The tank of an indoor 12 kV breaker has an opening at the back, through which fitters reach the main joints. We need the cover that closes it. Measure from the middle of the tank's lower rear edge.

- Tank outline at the rear: 212 mm to each side, 490 mm high.
- Opening: 188 mm to each side, from 24 to 466 mm high, framed by flat steel lips.
- Fixings in the lips: six M6 weld nuts, 200 mm to each side, at heights of 23, 246 and 468 mm.
- An insulating sheet 360 × 360 × 3 mm will be bonded to the inside, centred at 280 mm.
- No pressure and no oil; the cover carries only itself and the insulation.
- Fitters handle it bare-handed at each service.
- 150 a year.

With no pressure to hold, a flat sheet is enough. I use 1.9 mm DC01, laser-cut and powder-coated; it weighs about 3 kg and needs no folds, because the tank's lips back it all round.

The sheet is 418 × 482 mm. It overlaps the opening by 21 mm at the sides and 20 mm at top and bottom, and stays inside the tank's outline. The flat inner face takes the bonded insulation directly.

Six 6.6 mm holes match the weld nuts and give the M6 screws 0.6 mm of play for the welded tank's scatter. The corners are rounded to 5 mm, and the cut edges are broken before coating, since bare hands hold them.

Coated all over, the cover would be insulated from the earthed tank, with 12 kV behind it. So I have a circle of 14 mm round each hole masked on the outer face before coating. It takes an M6 spring washer, 11.8 mm across, so that the screws bear on bare steel and earth the cover through the weld nuts. I ask the tank's designer to keep the nuts' threads free of paint as well.

The part in CadQuery (millimetres):

```python
"""Rear cover. y is the height above the floor: the tank's lower edge is at y = 160. The inner face is z = 0."""

import cadquery as cq


def grid(xs, ys):
    return [(x, y) for x in xs for y in ys]


def both(half, middle=0):
    return middle - half, middle + half


T2 = 1.9
CLEAR = {4: 4.5, 5: 5.5, 6: 6.6, 8: 9, 10: 11, 12: 13}  # holes for screws, ISO 273 medium, but fine for M12
TANK_X = 212
TANK_Z = (160, 650)
SEAM_X = 200  # the screws in the lips
REAR_SCREW_ZS = (183, 406, 628)

result = (
    cq.Workplane("XY", origin=(0, sum(TANK_Z) / 2, 0))
    .rect(2 * (TANK_X - 3), TANK_Z[1] - TANK_Z[0] - 8)
    .extrude(T2)
    .edges("|Z")
    .fillet(5)
    .faces(">Z")
    .workplane(origin=(0, 0, T2))
    .pushPoints(grid(both(SEAM_X), REAR_SCREW_ZS))
    .hole(CLEAR[6])  # mask 14 round each on the outer face before coating: the screws earth the cover
)
```
